A haptic glove presses the fingertip by air. This part is the stiff back of the air chamber; a film closes its open side and pushes the skin.

- Datum: the film's plane, Z = 0, X toward the fingertip.
- The film's dish is 12.4 × 11 mm, centred at X −1. At rest it rises 1.5 mm into this part, narrowing by 1.8 mm all round.
- Air enters by a glued stub: shank 1.2 × 2.5 mm, collar 2 mm across, for a line of 1.6 mm outside. The line leaves toward the fingertip.
- Working pressure 0.6 bar; it must bear 1 bar.
- Tapes on both long sides, up to 12 mm wide, are bonded on with a 2 mm lap and drag the part sideways with about 9 N.
- Height at most 5 mm, with no sharp edges.
- 60 a year.

A stiff, airtight cap with fine passages, 60 a year, does not pay for a mould. It is printed in tough resin.

The body is 18.5 × 13.2 mm and 4 mm high, with its top edge rounded to 3 mm. The well inside matches the dish at its mouth and is 2.4 mm deep. Its walls lean in by 35°, less than the dish's own, so the film stays clear of them. That leaves a 1.6 mm roof against 1 bar, about 11 N in all.

A 2 mm rim, 0.7 mm thick, gives the film its glue seam. On the long sides it squares out to straight ears 13 mm long, which stand 2.3 mm proud of the body. The rounding of their edge takes 0.2 mm of that, and the 2.1 mm that stay flat take the 12 mm tape with its 2 mm lap. Ears 2.1 mm proud would keep only 1.9 mm flat, too little for the lap.

The stub sits in a solid 3.5 mm boss, in a hole with 0.05 mm of play for glue. The boss runs on 3 mm past the collar as a hood over the line's end. A slot 1.4 mm wide leads the air from stub to well.

The outer edges of rim and hood are rounded to 0.2 mm, the rim's above and below. Left square they would be sharp, and the tapes cross the rim's. The film's seam keeps 1.8 mm of the rim's width, besides the body's wall. The edges that the line's tunnel leaves square, at the hood's mouth and through the rim, are broken with a fine file after printing.

The part in CadQuery (millimetres):

```python
"""Tip pad."""

import cadquery as cq

STUB_D = 1.2
STUB_SHANK = 2.5
GLUED = 0.05
LONG, WIDE, FAR, NEAR, HIGH, EDGE, RIM = 18.5, 13.2, 6.4, 5.6, 4, 3, 2
RIM_THICK, EAR_LONG = 0.7, 13  # a tip pad's rim has square ears, which take its tapes
EDGE_ROUND = 0.2  # outer edges of rim and hood; the ears stand out by as much more, so that a tape's lap lies flat
WELL = (-1, 12.4, 11)
WELL_HIGH = 2.4
WELL_SLOPE = 35
INLET_Z, INLET_BOSS, TUNNEL = 1.5, 3.5, 2.4
PAD_INLET = (7, 0, INLET_Z)
HOOD = 3  # of the inlet's boss, past the collar


def pad_outline(inset, high):
    return (
        cq.Workplane("XY")
        .rect(LONG - 2 * inset, WIDE - 2 * inset)
        .extrude(high)
        .edges("|Z and >X")
        .fillet(FAR - inset)
        .edges("|Z and <X")
        .fillet(NEAR - inset)
    )


def pad_rim():
    ears = cq.Workplane("XY").rect(EAR_LONG, WIDE + 2 * RIM + 0.2 + 2 * EDGE_ROUND).extrude(RIM_THICK)
    return (
        pad_outline(-RIM, RIM_THICK)
        .union(ears)
        .edges("|Z")
        .filter(lambda e: abs(abs(e.Center().x) - EAR_LONG / 2) < 0.01)
        .fillet(0.45)  # the ears' corners, and where they meet the rim
    )


def arch(offset, wide, down):
    return (
        cq.Workplane("YZ", origin=PAD_INLET)
        .workplane(offset=offset)
        .moveTo(-wide / 2, -down)
        .lineTo(-wide / 2, 0)
        .threePointArc((0, wide / 2), (wide / 2, 0))
        .lineTo(wide / 2, -down)
        .close()
    )


def make_pad_cap():
    """Tough resin. Its stub is glued into a solid boss, and lies under the boss's hood."""
    inner_end = PAD_INLET[0] - STUB_SHANK - 0.5

    plate = pad_rim().faces("|Z").edges().fillet(EDGE_ROUND)
    boss = (
        arch(-STUB_SHANK, INLET_BOSS, INLET_Z)
        .extrude(STUB_SHANK + HOOD)
        .faces(">X")
        .edges("not <Z")
        .fillet(EDGE_ROUND)
    )

    well = (
        cq.Workplane("XY", origin=(WELL[0], 0, 0))
        .slot2D(WELL[1], WELL[2])
        .extrude(WELL_HIGH, taper=WELL_SLOPE)
    )
    channel = (
        cq.Workplane("XY", origin=((inner_end + WELL[0]) / 2, 0, 0))
        .slot2D(inner_end - WELL[0] + STUB_D + 0.2, STUB_D + 0.2)
        .extrude(INLET_Z + STUB_D / 2 + 0.1)
    )
    tunnel = arch(0, TUNNEL, 2 * INLET_Z).extrude(10)
    stub_hole = (
        cq.Workplane("YZ", origin=PAD_INLET)
        .circle((STUB_D + GLUED) / 2)
        .extrude(-(STUB_SHANK + 0.5))
    )

    return (
        pad_outline(0, HIGH)
        .faces(">Z")
        .edges()
        .fillet(EDGE)
        .union(plate)
        .union(boss)
        .cut(well)
        .cut(channel)
        .cut(tunnel)
        .cut(stub_hole)
    )


result = make_pad_cap()
```
